A wafer robot checks which slots of a cassette are filled with a small laser sensor that rides behind one wrist. Design the arm that holds it.

Datum: the wrist's axis, x pointing backward along the hand's stroke. The arm is held between two round wrist pieces, 80 mm across, whose faces are 3 mm apart. The lower one has a 62 mm spigot that passes up into the upper one and ends 0.3 mm short of its seat there, and a 3 mm dowel stands at (−35.5, 0). The six screws that clamp the two together lie on a 48 mm circle.

The sensor weighs 14 g and stands upright at (85, 68). It is 16 mm square at most, with two M3 threads in its base, 4.5 mm to each side of its middle along y. Its lenses look along +x, 11 and 18 mm above its base, and need a free view. The hand moves at up to 1.5 m/s. 120 pieces a year.

Since the wrist leaves a gap of 3 mm, a flat plate of that thickness can be clamped in the joint and needs no screws of its own. The spigot ends 0.3 mm short of its seat, so sheet that is rolled a tenth or two thin is still gripped. The wrist's six screws lie inside the spigot, so the plate needs only one large hole, 62.3 mm, round it. A ring 8.8 mm wide is left under the clamp. A 3.2 mm hole over the dowel sets the direction, which a round hole alone would not.

From the ring the arm runs out to a head 24 mm wide, with two 3.4 mm holes for the sensor. The lenses stand 11 mm above the plate, so the plate's edge in front of them does not block the view.

I cut it by laser from 304 sheet. It has no folds and no threads. Steel of 3 mm is stiff for a 14 g sensor, and stainless keeps its thickness without a coating, which matters in a clamped joint. Rounded inner corners keep the neck free of notches.

CAD program (build123d, mm):

```python
"""Sensor arm."""

import math
from build123d import *

UP = (0, 0, 1)
CLEAR = {2.5: 2.9, 3: 3.4, 4: 4.5, 5: 5.5, 6: 6.6, 8: 9}


def on(z, points):
    """Places on a face that looks up."""
    return [Pos(x, y, z) for x, y in points]


WRIST_R = 40
SENSOR_ARM_T = 3
BARREL_SPIGOT = 62
BARREL_DOWEL = [(-35.5, 0)]
MAPPER_AT = (85, 68)
MAPPER_BOLTS = [(0, -4.5), (0, 4.5)]
SENSOR_ARM = [(0, 0, WRIST_R), (47, 19, -10), (96, 32, 3), (96, 75, 3), (78, 75, 3), (70, 66, -5), (30, 46, 15)]


def tangents(circles):
    """A line wrapped anticlockwise round circles (x, y, r), hollow where r < 0: each circle with the headings in and out."""
    out = [math.atan2(b[1] - a[1], b[0] - a[0]) + math.asin((a[2] - b[2]) / math.dist(a[:2], b[:2])) for a, b in zip(circles, circles[1:] + circles[:1])]
    return [(c, out[k - 1], out[k - 1] + math.copysign((out[k] - out[k - 1]) * math.copysign(1, c[2]) % math.tau, c[2])) for k, c in enumerate(circles)]


def on_round(circle, heading, z=0):
    return Vector(circle[0] + circle[2] * math.sin(heading), circle[1] - circle[2] * math.cos(heading), z)


def wrapped(circles, z=0):
    """The face inside that line."""
    arcs = [[on_round(c, h, z) for h in (a, (a + b) / 2, b)] for c, a, b in tangents(circles)]
    edges = [e for arc, after in zip(arcs, arcs[1:] + arcs[:1]) for e in (Edge.make_three_point_arc(*arc), Edge.make_line(arc[2], after[0]))]
    return Face(Wire(edges))


def slab(circles, z0, z1, mode=Mode.ADD):
    extrude(wrapped(circles, z0), z1 - z0, dir=UP, mode=mode)


def drilled(places, d, depth):
    with Locations(*places):
        Cylinder(d / 2, depth, align=(Align.CENTER, Align.CENTER, Align.MAX), mode=Mode.SUBTRACT)


def shifted(points, by):
    return [(x + by[0], y + by[1]) for x, y in points]


with BuildPart() as arm:
    slab(SENSOR_ARM, 0, SENSOR_ARM_T)
    drilled(on(SENSOR_ARM_T, [(0, 0)]), BARREL_SPIGOT + 0.3, SENSOR_ARM_T)
    drilled(on(SENSOR_ARM_T, shifted(MAPPER_BOLTS, MAPPER_AT)), CLEAR[3], SENSOR_ARM_T)
    drilled(on(SENSOR_ARM_T, BARREL_DOWEL), 3.2, SENSOR_ARM_T)

result = arm.part
```
